Keep the window in an underwater lamp, and let it be taken out by hand.

Measured back from the window's outer face:
- The window is acrylic, 66 mm across, flush with the end of the lamp's body. It seals by an O-ring in its rim.
- The aluminium body has an outside thread M72 x 1 from 2 to 17 mm, and a 76 mm shoulder at 20.5 mm.
- The part must come to rest at the window's face, not on the shoulder.
- At least 55 mm of the window stays clear for the beam.
- The sea holds the window in. On deck the sealed air can warm from 20 to 65 °C and push it out.
- Salt water and knocks; 80 a year.

Warming from 20 to 65 °C raises the air inside by about 0.15 bar. On a 66 mm window that is 53 N, so almost any threaded ring is strong enough, and the shape follows from fit and handling.

I turn it from hollow 6061 bar, the body's own metal, and anodise it black. The outside is 80 mm, which leaves 4 mm over the thread and stands 2 mm proud of the body for the fingers.

The lip in front is 4 mm thick and overlaps the window by 3 mm all round. Its opening is 60 mm at the glass and flares to 64 at the front, to keep out of the beam. The skirt reaches 20 mm back from the window's face. The body's shoulder is at 20.5, so half a millimetre stays open there, and the lip comes to rest at the window's face and the body's flush end. The front edge has a 3 mm radius, since it meets the knocks.

The part in build123d (millimetres):

```python
"""Lamp bezel. z runs back from its front; the window's outer face is at z = 4."""

import math
from build123d import *

LAMP_D = 80
LAMP_THREAD = 72
LAMP_LIP = 4


def outline(corners, plane=Plane.XZ):
    """A face through corners (u, v); a third number rounds the corner, or chamfers it if negative."""
    marks = []
    for before, corner, after in zip(corners[-1:] + corners[:-1], corners, corners[1:] + corners[:1]):
        here, size = Vector(*corner[:2]), corner[2] if len(corner) > 2 else 0
        a, b = ((Vector(*p[:2]) - here).normalized() for p in (before, after))
        half = math.radians(a.get_angle(b)) / 2
        leg = size / math.tan(half) if size > 0 else -size
        middle = here + (a + b).normalized() * (size / math.sin(half) - size) if size > 0 else None
        marks.append((here + a * leg, middle, here + b * leg))
    edges = []
    for (start, middle, end), following in zip(marks, marks[1:] + marks[:1]):
        if middle is not None:
            edges.append(Edge.make_three_point_arc(start, middle, end))
        edges += [Edge.make_line(p, q) for p, q in ((start, end), (end, following[0]))[middle is not None:] if (p - q).length > 1e-6]
    face = Face(Wire(edges))
    return plane * (face if face.normal_at().Z > 0 else -face)


def bezel_inside(d, pitch, lip, length):
    """Corners of a bezel's thread, from its mouth to the lip; the run-out stays at the thread's core."""
    return [(d / 2, length), (d / 2, lip + 2 * pitch), ((d - pitch) / 2, lip + 2 * pitch), ((d - pitch) / 2, lip)]


with BuildPart() as part:
    revolve(outline([(32, 0), (LAMP_D / 2, 0, 3), (LAMP_D / 2, 24, -1), *bezel_inside(LAMP_THREAD, 1, LAMP_LIP, 24), (30, LAMP_LIP), (30, LAMP_LIP - 1)]))

result = part.part
```
